This plate is the lower end of a motor burette's drive frame. It ties together a motor, a lead screw's thrust bearing and two guide rods.

Positions are from the burette cylinder's axis, y to the rear:

- NEMA 17 motor underneath, centred at (0, 17): 22 mm pilot, M3 threads on a 31 mm square.
- Thrust washer on top at (0, 17), 26 mm outside and 12 mm bore. It presses down with up to 220 N: 130 N of bearing preload and 90 N of dosing thrust.
- Two 8 mm guide rods standing at (±26, 12), ends tapped M4. They hold the frame together and must stay parallel.
- Four posts below at (±28.5, -6) and (±28.5, 31), with M4 x 8 screws coming up through 2.5 mm of plastic.
- A switch board upright against the rear at y 46, held by one M3 screw at x 7.

Indoor use, 5 to 40 °C. Quantity: 1,000 a year.

Rod positions decide whether the carriage runs freely, so I mill the plate from 6061-T6 and cut all the holes in its face to one datum. It is 68 x 59 x 6 mm with 6 mm corners.

Taking the whole 220 N at mid-span between rods 52 mm apart gives 2,860 N mm. Beside the 22 mm hole 37 mm of width is left, so the stress is about 13 MPa, far below yield. The 6 mm also gives the M4 screws 5.5 mm of thread and leaves 1.5 mm each side of the M3 thread in the rear edge.

Each rod stands in a seat 8.02 mm across and 2 mm deep, with a 4.5 mm hole below for its screw. The seat places the rod and the screw only clamps. The pilot hole is 22.05 mm, which centres the motor and still leaves the thrust washer a 2 mm land all round. The motor's screws pass through 3.4 mm holes.

The part in CadQuery (millimetres):

```python
"""Motor plate."""

import cadquery as cq

SCREW_Y, GUIDE, GUIDE_D, GUIDE_SEAT = 17, (26, 12), 8, 2  # the lead screw stands close to the cylinder's axis, so that its thrust tilts the carriage less
PLATE_T, PLATE_W, PLATE_REAR, PLATE_R = 6, 68, 46, 6
MOTOR_FRONT = -13
MOTOR_PITCH = 31
MOTOR_PILOT = 22
DRIVE_SCREWS = [(s * 28.5, y) for s in (-1, 1) for y in (-6, SCREW_Y + 14)]  # the rear posts flank the motor
LIMIT_SCREW_X = 7

GUIDES = [(s * GUIDE[0], GUIDE[1]) for s in (-1, 1)]
MOTOR_SCREWS = [(s * MOTOR_PITCH / 2, SCREW_Y + t * MOTOR_PITCH / 2) for s in (-1, 1) for t in (-1, 1)]
EDGE_TAP, EDGE_DRILL = 7, 9


def drive_plate(front):
    """The plate with seats for the guide rods on top, and a thread in the rear edge for the switch board."""
    rear_edge = cq.Workplane("XZ", origin=(LIMIT_SCREW_X, PLATE_REAR, PLATE_T / 2))
    return (
        cq.Workplane("XY", origin=(0, (PLATE_REAR + front) / 2, 0))
        .box(PLATE_W, PLATE_REAR - front, PLATE_T, centered=(True, True, False))
        .edges("|Z")
        .fillet(PLATE_R)
        .copyWorkplane(cq.Workplane("XY", origin=(0, 0, PLATE_T)))
        .pushPoints(GUIDES)
        .cboreHole(4.5, GUIDE_D + 0.02, GUIDE_SEAT)
        .cut(rear_edge.circle(3 / 2).extrude(EDGE_TAP))
        .cut(rear_edge.circle(2.5 / 2).extrude(EDGE_DRILL))
    )


result = (
    drive_plate(MOTOR_FRONT)
    .copyWorkplane(cq.Workplane("XY", origin=(0, 0, PLATE_T)))
    .pushPoints([(0, SCREW_Y)])
    .hole(MOTOR_PILOT + 0.05)
    .pushPoints(MOTOR_SCREWS)
    .hole(3.4)
    .pushPoints(DRIVE_SCREWS)
    .hole(4)
)
```
